- Holds the upright spindle of a ball-feeding disc, so that the gearmotor below carries none of the balls' weight.
- Datum: the deck's top face, on the spindle's axis.
- Two 6004 bearings (20 x 42 x 12 mm), stacked from 12 to 36 mm up.
- Deck: four M5 threads on a 32 mm radius. Their screws go in past a 55 mm spindle flange, whose underside is at 42 mm.
- From 32 mm up, the housing stands in a turning recess 62 mm across.
- A set screw in the spindle, 7.5 mm up, must be reached from the side with a 2.5 mm key.
- When the spindle is pressed in on the bench, a 26 mm support tube must reach the bearings' inner rings from below.
- Load: 175 N of balls, at worst all on one pocket, 90 mm off the axis.
- Dust and felt fluff. 800 a year.

All the balls on one pocket would tilt the spindle with 175 x 0.09 = 16 N m. Over bearing centres 12 mm apart that is 1.3 kN a bearing, well inside a 6004's static rating of about 5 kN. The two bearings must share one true bore, so the housing is turned from 6061 bar.

The bore is 41.98 mm, a press fit for the outer rings. They rest on a lip at 12 mm height. The lip is open to 37 mm, which passes the support tube with 5.5 mm to spare all round while still backing the outer rings.

Outside, the body is 52 mm across. That leaves a 5 mm wall round the bearings and 5 mm of air in the turning recess. It stops at 36 mm, 6 mm under the spindle's flange.

The foot flange is 78 x 5 mm with four 5.5 mm holes, and the screw heads clear the body by 1.7 mm. A 4 mm side hole just above the flange lets the key in.

CAD program (build123d, mm):

```python
"""Feed housing."""

from math import cos, radians, sin
from build123d import *

CLEAR = {3: 3.4, 4: 4.5, 5: 5.5, 6: 6.6}  # clearance holes by thread
HUB_SET_Z = 7.5
FEED_SEAT_Z, FEED_FLANGE_T, SET_KEY_HOLE = 12, 5, 4  # two 6004 bearings carry the disc, above the set screw
BEARING_D = 42
BEARING_W = 12
BEARING_SEAT = BEARING_D - 0.02  # N7
HOUSING_D = 52
HOUSING_FLANGE_D = 78
HOUSING_SCREW_R = 32
X = Vector(1, 0, 0)


def seat(at, way, across=None):
    """A place whose z axis points along way."""
    return Location(Plane(Vector(at), x_dir=across, z_dir=way))


def polar(radius, angle):
    return radius * cos(radians(angle)), radius * sin(radians(angle))


HUB_SHOULDER_Z = FEED_SEAT_Z + 2 * BEARING_W
HOUSING_HOLES = [polar(HOUSING_SCREW_R, 45 + 90 * k) for k in range(4)]


def holes(d, places, reach=4):
    """Holes of diameter d through the given places, reach to either side of them."""
    with Locations(*places):
        Cylinder(d / 2, 2 * reach, mode=Mode.SUBTRACT)


def turned(profile):
    """A body of revolution about z, from (radius, z) points."""
    revolve(Plane.XZ * Face(Wire.make_polygon(profile)), Axis.Z)


r, flange_r, bore, lip, top = HOUSING_D / 2, HOUSING_FLANGE_D / 2, BEARING_SEAT / 2, 18.5, HUB_SHOULDER_Z
with BuildPart() as housing:
    turned([(lip, 0), (flange_r, 0), (flange_r, FEED_FLANGE_T), (r, FEED_FLANGE_T), (r, top - 1), (r - 1, top), (bore + 0.5, top), (bore, top - 0.5), (bore, FEED_SEAT_Z), (lip, FEED_SEAT_Z)])
    holes(CLEAR[5], [Pos(*at) for at in HOUSING_HOLES], FEED_FLANGE_T)
    holes(SET_KEY_HOLE, [seat((-r, 0, HUB_SET_Z), X)], r / 2)  # way in to the set screw

result = housing.part
```
